A utility drone lands on two long runners; design one of them. Measure y from its middle.

It passes through two rings, each 36 mm long and bored for a 35 mm round section, centred at y = −64 and +64. A short M3 screw in the top of each ring enters the runner by 1.8 mm, at y = −78.8 and +49.2, to stop it turning and sliding. The rings stand 2 mm lower than the runner, so on hard flat ground they touch first. On rough ground the runner's ends take over, and must reach at least 250 mm each way to stop the craft tipping.

With its end caps, which will be made to suit, it may be 650 mm long. In a hard landing each end can take 123 N upward. Mud, water, −20 to 50 °C. We need 160 a year.

The rings settle the 35 mm outside diameter, which leaves the wall, length and material. A stock phenolic laminate tube does the job: it doesn't corrode in mud, and only needs sawing and two drilled holes.

The length is 566 mm, so each end reaches 283 mm from the middle. The worst bending is at a ring's outer edge, 201 mm from the end: 123 N × 0.201 m = 25 N·m. With a 1.5 mm wall the section modulus is 1,268 mm³ and the stress about 20 MPa, against roughly 100 MPa for the laminate.

The two 3.2 mm holes go through the top wall only, which leaves the lower side whole. Both fall inside the rings, where the tube is supported. They are drilled in one jig, so that they match both screws. The ends are plain and open for the caps.

CAD program (FreeCAD, mm):

```python
"""Skid."""

import FreeCAD as App
import Part
from FreeCAD import Vector

PEG_HOLE = 3.2
SKID_D = 35
SKID_WALL = 1.5
SKID_L = 566
LEG_Y = 64
TEE_PEG_Y = -14.8
DOWN = Vector(0, 0, -1)


def bore(d, depth, top):
    return Part.makeCylinder(d / 2, depth, top, DOWN)


SKID_HOLES = [y + TEE_PEG_Y for y in (-LEG_Y, LEG_Y)]

end = Vector(0, -SKID_L / 2, 0)
along = Vector(0, 1, 0)
skid = Part.makeCylinder(SKID_D / 2, SKID_L, end, along)
skid = skid.cut(Part.makeCylinder(SKID_D / 2 - SKID_WALL, SKID_L, end, along))
for y in SKID_HOLES:
    skid = skid.cut(bore(PEG_HOLE, SKID_D / 2, Vector(0, y, SKID_D / 2)))

result = skid
Part.show(result)
```
